- The leaf on the stalk of a toy apple, standing out to one side. It should read as a leaf about 30 mm long.
- Datum: the stalk's axis, and the top of the collar on which the stalk stands, height 0. The leaf points to -x.
- Stalk: about 5 in diameter; a slot 1.92 wide crosses it from height -1.0 to 4.0. On the far side, from x = 0.7, a pocket continues up to 5.8. The leaf is fitted before the stalk is set on the collar, which then closes the slot below 0.
- The apple's top under the leaf: height 1.7 at x = -14, 0.5 at -20, -3 at -26, -8 at -31.
- A child may lift the whole toy, 2 N, by the tip.
- Fitted by hand, without glue. 50,000 a year.

Lifting the toy by the tip puts about 2 N × 30 mm = 60 N mm on the root. A stalk 2.0 wide and 3.2 high carries that at 18 MPa, well within ABS.

It needs a positive hold, so the stalk ends in a hook 1.7 high. The leaf is pushed through the slot low down, then raised until the hook stands behind the web in the stalk. To come out it would have to drop 1.7, and the collar leaves only 0.8. The 0.08 of grip in the slot merely stops rattling.

The blade is 29.9 long and 15.5 wide. It arches over the apple about 1.5 clear at the closest, and its sides curl up by 1.4. It is up to 3 thick near the root and thins to about 0.9 at the tip, where it slopes down at about 60°. Shallow sunk panels leave rim, midrib and veins standing. The mould's parting face follows the arch.

The tip is rounded to a radius of 2 in plan, and the edge under the blade to 0.3 all round. Merely cut off upright, the tip would be too sharp for a toy: it would leave a corner of about 30° under it, only 0.8 wide. The blade stays about 30 long.

The model, in FreeCAD:

```python
"""Leaf. The origin is on the stalk's axis, at the top of the collar."""

import math

import FreeCAD as App
import Part
from FreeCAD import Vector

RIGHT, LEFT = -1, 1
SIDES = RIGHT, LEFT
STALK_W, STALK_Z, STALK_HOOK, STEM_WEB = 2, (0.8, 4), 1.7, 0.7  # the leaf is pushed up until its hook lies behind the web
LEAF_RIB = [(-2, 3.5, 2.7), (-7, 5.6, 3), (-12, 6.1, 2.8), (-17, 5.6, 2.6), (-23, 4.3, 2.5), (-28.3, 1.9, 2.4), (-31.6, -1.3, 2), (-33.8, -5.2, 1.6)]  # x, top, depth
LEAF_ROOT, LEAF_L, LEAF_W = -2.8, 30.5, 15.5  # the length runs to the point, before it is rounded
LEAF_TIP_R, LEAF_EDGE_R = 2, 0.3  # in plan, and along the lower edge: a child can reach them


def leaf_sheet(top, bottom):
    """A slab that arches along the leaf and rises to either side of its midrib; top and bottom are shares of the leaf's depth."""
    rib, sections = Part.BSplineCurve(), []
    rib.interpolate([Vector(*point) for point in LEAF_RIB])
    for point in rib.toShape().discretize(11):
        x, z, depth = point.x, point.y, point.z
        upper, lower = ([Vector(x, y, z + 0.023 * y**2 - share * depth) for y in (-9, 0, 9)] for share in (top, bottom))
        sides = [Part.LineSegment(upper[i], lower[i]).toShape() for i in (0, 2)]
        sections.append(Part.Wire([Part.Arc(*upper).toShape(), sides[1], Part.Arc(*lower).toShape(), sides[0]]))
    return Part.makeLoft(sections, True, False, False, 8)


def leaf_blade(inset=0):
    """The leaf in plan, from z = -12 to 12, drawn in by an inset all round."""
    tip = LEAF_ROOT - LEAF_L
    side_arc = Part.Arc(Vector(LEAF_ROOT, 1, 0), Vector(LEAF_ROOT - LEAF_L / 2, LEAF_W / 2, 0), Vector(tip, 0, 0))
    side_circle = side_arc.toShape().Curve
    centre, side_r = side_circle.Center, side_circle.Radius

    # the root's corners are rounded too, so that the lower edge is smooth all round
    reach = side_r - LEAF_TIP_R
    root_x = LEAF_ROOT - LEAF_TIP_R
    root_centre = Vector(root_x, centre.y + math.sqrt(reach**2 - (root_x - centre.x)**2), 0)
    tip_centre = Vector(centre.x - math.sqrt(reach**2 - centre.y**2), 0, 0)
    to_root = (root_centre - centre).normalize()
    to_tip = (tip_centre - centre).normalize()
    side_r, corner_r = side_r - inset, LEAF_TIP_R - inset

    # from the root to the tip on the left, and back on the right
    left = [
        root_centre + Vector(corner_r, 0, 0),
        root_centre + (to_root + Vector(1, 0, 0)).normalize() * corner_r,
        centre + to_root * side_r,
        centre + Vector(0, side_r, 0),
        centre + to_tip * side_r,
    ]
    right = [Vector(p.x, -p.y, 0) for p in reversed(left)]
    outline = [
        Part.Arc(*left[:3]),
        Part.Arc(*left[2:]),
        Part.Arc(left[-1], tip_centre - Vector(corner_r, 0, 0), right[0]),
        Part.Arc(*right[:3]),
        Part.Arc(*right[2:]),
        Part.LineSegment(right[-1], left[0]),
    ]
    face = Part.Face(Part.Wire([curve.toShape() for curve in outline]))
    return face.translated(Vector(0, 0, -12)).extrude(Vector(0, 0, 24))


leaf = leaf_blade().common(leaf_sheet(0, 1))
lowest = min(leaf.Edges, key=lambda e: e.CenterOfMass.z)
leaf = leaf.makeFillet(LEAF_EDGE_R, [lowest])  # from under the tip it runs on round the whole lower edge

# sunk panels leave a rim and the veins standing
panels = leaf_blade(0.8).cut(Part.makeBox(80, 0.6, 24, Vector(-40, -0.3, -12)))
for x in (-10, -17, -23):
    for side in SIDES:
        vein = Part.makeBox(12, 0.5, 24, Vector(0, -0.25, -12))
        vein = vein.rotated(Vector(0, 0, 0), Vector(0, 0, 1), side * 125).translated(Vector(x, 0, 0))
        panels = panels.cut(vein)
leaf = leaf.cut(panels.common(leaf_sheet(-0.5, 0.12)))

low, high = STALK_Z  # the stalk sweeps up into the midrib
profile = [(2.2, low), (2.2, high), (LEAF_ROOT, high), (LEAF_ROOT - 3, high + 0.8), (LEAF_ROOT - 5, high - 0.9), (LEAF_ROOT - 0.4, low)]
corners = [Vector(x, -STALK_W / 2, z) for x, z in profile]
stalk = Part.Face(Part.makePolygon(corners + corners[:1])).extrude(Vector(0, STALK_W, 0))

# the hook narrows by 2 degrees on each side as it rises
taper = STALK_HOOK * math.tan(math.radians(2))
hook = Part.makeWedge(
    STEM_WEB + 0.1, high, -STALK_W / 2, -STALK_W / 2 + taper, STEM_WEB + 0.1 + taper,
    2.2, high + STALK_HOOK, STALK_W / 2, STALK_W / 2 - taper, 2.2 - taper,
).rotated(Vector(0, 0, 0), Vector(1, 0, 0), 90)

result = leaf.fuse(stalk).fuse(hook).removeSplitter()
Part.show(result)
```
